In a multi-pole fuse switch, the fuses of neighbouring poles sit under separate covers. A thin insulating divider must fill the narrow gap between them and stay when covers come off.

Datum: the switch's cross axis; X forward, Y up.
- Two pole housings meet side by side, with front faces at X 35. Together they form a groove 0.8 mm wide that opens forward. Its half-height is 24.1 mm at X 35 and widens to 30.15 mm at its floor, X 22.9.
- The divider is laid in before the housings are pushed together.
- It must screen fuses that reach from X 38.7 to 67.3 and Y ±58.8.
- The gap between covers is 0.9 mm at X 35 and 1.5 mm at X 69. The covers end at Y ±63.8.
- 690 V, flame-retardant, no mechanical load but a careless hand.
- 60,000 a year.

With only 0.9 mm between the covers, a moulded wall would be thin for its length of more than 120 mm. Film is the natural choice: PP V0, 0.7 mm thick, cut with a steel-rule die. It insulates, and it bends aside and springs back if a hand catches it.

The root is a dovetail that follows the groove, 48 mm high at the face and 60 mm at its floor. Once the housings are together it cannot be pulled forward, so it needs no fastener. Shoulders above and below rest on the front faces.

The sheet runs forward to X 69 and to Y ±62.3, which covers the fuse on every side. At both ends a fin stands out to Y ±71, past the ends of the covers. Outer corners are rounded by 3 mm where a hand may touch them.

CAD program (FreeCAD, mm):

```python
"""Partition."""

import FreeCAD as App
import Part
from FreeCAD import Vector

FACE = 35
COVER_H = 127.6
PARTITION_T, FIN_X, FIN_Y, DOVETAIL = 0.7, (44, 53, 69), 71, ((23, 30), (FACE, 24))


def outline(*corners):
    """A plate of corners (x, y), or (x, y, radius) where they are round."""
    points = [Vector(c[0], c[1], -PARTITION_T / 2) for c in corners]
    face = Part.Face(Part.makePolygon(points + points[:1]))
    shape = face.extrude(Vector(0, 0, PARTITION_T))
    for x, y, r in (c for c in corners if len(c) == 3):
        middle = Vector(x, y, 0)
        shape = shape.makeFillet(r, [e for e in shape.Edges if e.CenterOfMass.distanceToPoint(middle) < 1e-4])
    return shape


rear, peak, front = FIN_X
edge = COVER_H / 2 - 1.5
half = [(*DOVETAIL[0], 0.5), DOVETAIL[1], (FACE, edge, 1), (rear, edge), (peak - 2, FIN_Y, 3), (peak + 4, FIN_Y, 3), (front, edge, 3)]
partition = outline(*[(c[0], -c[1], *c[2:]) for c in half], *reversed(half))

result = partition
Part.show(result)
```
